Two of these plates close a block of 874 spring contacts in a chip-test socket, one from above and one from below, at 125 °C; that makes 1,000 a year. Each contact has a 0.26 mm barrel, 7.6 mm long, with 0.13 mm plungers, and pushes its barrel against the upper plate with 0.08 N; the contacts' map covers 23.5 x 22.5 mm at 0.5 mm least pitch and is symmetrical but for one empty corner. From the map's centre, a 3 mm middle plate offers 2.5 mm dowels at (±18.5, 4) mm and M1.6 threads at (±15, ±6.5) and (±15, ±11) mm; the whole block is 9 mm high, its upper end fits a window of 42.6 x 28.6 mm, and nothing but dowels and contacts may stand proud of its outer faces.

At 1,000 plates this is 875,000 fine holes a year, too many to drill singly. I mould them round square core pins, in PEEK with 30% filler, which fills the 0.21 mm walls between cells.

Each cell is 0.29 mm wide for the barrel, then 0.16 mm for the plunger over the last 0.6 mm, so the barrel can't escape and has 0.1 mm of float. The 45 degree shoulder leads the plunger into its hole. The 3 mm plate is cored out to 1.8 mm at the cells, to keep the thin core pins short.

One plate serves both ends. For that I fill the map's empty corner with an 875th cell, so that the pattern still matches when the plate is turned over.

Dowel holes are reamed to 2.52 mm to line up the cells. Of the eight counterbored holes, four sink the plate's own screw heads by 0.2 mm; the others clear the tips of the opposite screws.

CAD program (build123d, mm):

```python
"""Contact plate."""

from build123d import *
from build123d.topology import SkipClean

DRAFT = 0.5
SIDES = (1, -1)


def four(x, y):
    return [(x, y), (-x, y), (-x, -y), (x, -y)]


def row(count, pitch):
    return [round((i - (count - 1) / 2) * pitch, 3) for i in range(count)]


BALL_PITCH = 0.5
ROW_PITCH = 1.25
CORE_BALLS = [(x, y) for y in row(9, 0.8) for x in row(11, 0.65)]
SIDE_BALLS = [(s * (7.15 + u), v) for s in SIDES for v in row(7, ROW_PITCH) for u in row(10, 0.7)]
END_BALLS = [(v, s * (7.2 + u)) for s in SIDES for v in row(5, ROW_PITCH) for u in row(9, 0.7)]
CORNER_BALLS = [p for i, u in enumerate(row(11, 0.65)) for j, v in enumerate(row(9, 0.65)) if (i + j) % 2 == 0
                for p in four(7 + u, 7.3 + v)]
EDGE_BALLS = [(s * x, y) for x, count in ((11.75, 43), (11, 43)) for s in SIDES for y in row(count, BALL_PITCH)]
EDGE_BALLS += [(x, s * y) for y, count in ((10.5, 41), (11.25, 46)) for s in SIDES for x in row(count, BALL_PITCH)]
CELLS = CORE_BALLS + SIDE_BALLS + END_BALLS + CORNER_BALLS + EDGE_BALLS
EDGE_BALLS.remove((-11.25, -11.25))  # the index corner has no ball
BARREL_CELL, PLUNGER_CELL, LIP_T = 0.29, 0.16, 0.6
FIELD = (24.8, 23.8)
FIELD_T = 1.8
GUIDE = (42, 28)
GUIDE_T = 3
DOWEL_CORE = 2.3
DOWEL_SLIP = 2.52
SOCKET_DOWELS = [(s * 18.5, 4) for s in SIDES]  # off centre, so that the socket fits one way
PLATE_SCREWS = four(15, 11) + four(-15, 6.5)  # from above and from below by turns
SMALL_HOLE = 1.8
SMALL_BORE = 3.3
SMALL_DEPTH = 1.8


def level(z):
    return Plane.XY.offset(z)


def cells(places, *steps):
    """The room that a square core pin leaves at each place; steps are its (height, width)."""
    half = [(width / 2, z) for z, width in steps]
    with BuildPart() as cell:
        for plane, mode in ((Plane.XZ, Mode.ADD), (Plane.YZ, Mode.INTERSECT)):
            with BuildSketch(plane):
                Polygon(*half, *[(-x, z) for x, z in reversed(half)], align=None)
            extrude(amount=BALL_PITCH, both=True, mode=mode)
    return [Pos(x, y) * cell.solid() for x, y in places]


def contact_cells():  # each shoulder slopes at 45 degrees, and leads the plunger into its hole
    shoulder = GUIDE_T - LIP_T
    return cells(CELLS, (GUIDE_T - FIELD_T, BARREL_CELL), (shoulder - (BARREL_CELL - PLUNGER_CELL) / 2, BARREL_CELL),
                 (shoulder, PLUNGER_CELL), (GUIDE_T, PLUNGER_CELL))


def pierced(blank, field):
    with SkipClean():  # there are no faces to merge
        return blank - field


def field_hollow(floor):
    with BuildPart() as hollow:
        with BuildSketch():
            RectangleRounded(*FIELD, 0.8)
        extrude(amount=GUIDE_T - floor, taper=DRAFT)
        fillet(hollow.edges().group_by(Axis.Z)[-1], 0.4)
    return hollow.part


def contact_plate_blank(drilled=True):
    hollow = field_hollow(FIELD_T)
    with BuildPart() as plate:
        with BuildSketch():
            RectangleRounded(*GUIDE, 2)
        extrude(amount=GUIDE_T, taper=DRAFT)
        add(hollow, mode=Mode.SUBTRACT)
        with Locations(SOCKET_DOWELS):
            Hole((DOWEL_SLIP if drilled else DOWEL_CORE) / 2)
        with Locations(level(GUIDE_T)), Locations(PLATE_SCREWS):
            CounterBoreHole(SMALL_HOLE / 2, SMALL_BORE / 2, SMALL_DEPTH)
    return plate.part


result = pierced(contact_plate_blank(), contact_cells())
```
